This piece carries the guide and seal of a piston in a 20 mm bore and ties them to the rod. Lengths run forward from its rear stop face.

- Rod: 6.03 mm spigot, 9.97 mm shoulder bearing at 3 mm. The spigot's rear end can be riveted.
- Guide band: 18 mm inside, 2.4 mm wide, wanted as far back as possible.
- Seal: 2.3 mm wide, for a 16.4 mm root.
- Rear buffer, on the stop face: 2 mm thick; its lip, 13.6 mm inside and 0.6 mm thick, must snap on; 14.2 mm inside beyond the lip.
- Front buffer: a ring of 14.2 to 18.4 mm, meeting the core at 7.5 mm.
- At full stroke a fixed 13.6 mm boss reaches back to 4.1 mm.
- 314 N push, 236 N pull, 1.1 kN peaks.
- 8,000 a year.

Turned 6061-T6 keeps the moving mass low and holds the grooves true to the bore. The rim is 19.7 mm, 0.15 mm clear of the cylinder all round, so the band does the guiding.

The band's groove starts 0.7 mm from the rear face; the seal's follows at 3.9 mm. Both are 2.5 mm wide. From the front, a 14 mm hollow goes down to 3 mm. It takes the boss with 1.1 mm to spare at its end and leaves 1.2 mm of wall under the seal.

A 1.1 mm hub at the rear has a 14.2 mm bead to hold the buffer's lip, and lengthens the rod's grip to 4.1 mm. An 8 mm countersink lets the rivet head lie flush. Even 1.1 kN on the 22 mm² under that head is about 50 MPa, well within the alloy.

The model, in build123d:

```python
"""Piston core."""

from build123d import *

PISTON_L = 7.5
CHAMFER = 0.3  # lead-in of fitted pieces
BREAK = 0.2  # hidden edges
BUFFER_LIP_T = 0.6  # inner lip, which snaps behind a bead
BOSS_D = 13.6  # of hub and boss alike
BEAD_D, BEAD_L = 14.2, 0.5
HUB_L = BUFFER_LIP_T + BEAD_L
CORE_D = 19.7
GROOVE_W = 2.5  # for the band and for the seal
BAND_GROOVE_D, BAND_GROOVE_Z = 18, 0.7  # far back, for the longest span to the rod's own guide in front
SEAL_GROOVE_D, SEAL_GROOVE_Z = 16.4, 3.9
HOLLOW_D, HOLLOW_Z = 14, 3  # takes the fixed boss at full stroke
CORE_BORE_D = 6  # H7
RIVET_D = 8  # flush countersunk head at 90 degrees
RIVET_SINK = (RIVET_D - CORE_BORE_D) / 2


def buffer_seat():
    """Outline of the bead and the neck that hold a buffer's lip, up to the face that the buffer lies on."""
    boss, bead = BOSS_D / 2, BEAD_D / 2
    return [(boss, -HUB_L), (bead, bead - boss - HUB_L), (bead, -BUFFER_LIP_T), (boss, -BUFFER_LIP_T), (boss, 0)]


bore, rim, hollow = CORE_BORE_D / 2, CORE_D / 2, HOLLOW_D / 2
with BuildPart() as core:
    with BuildSketch(Plane.XZ):
        with BuildLine():
            Polyline((bore, RIVET_SINK - HUB_L), (RIVET_D / 2, -HUB_L), *buffer_seat(), (rim - CHAMFER, 0), (rim, CHAMFER),
                     (rim, PISTON_L - CHAMFER), (rim - CHAMFER, PISTON_L), (hollow + BREAK, PISTON_L), (hollow, PISTON_L - BREAK),
                     (hollow, HOLLOW_Z), (bore + CHAMFER, HOLLOW_Z), (bore, HOLLOW_Z - CHAMFER), close=True)
        make_face()
        with Locations((BAND_GROOVE_D / 2, BAND_GROOVE_Z), (SEAL_GROOVE_D / 2, SEAL_GROOVE_Z)):
            Rectangle(rim, GROOVE_W, align=Align.MIN, mode=Mode.SUBTRACT)
    revolve(axis=Axis.Z)

result = core.part
```
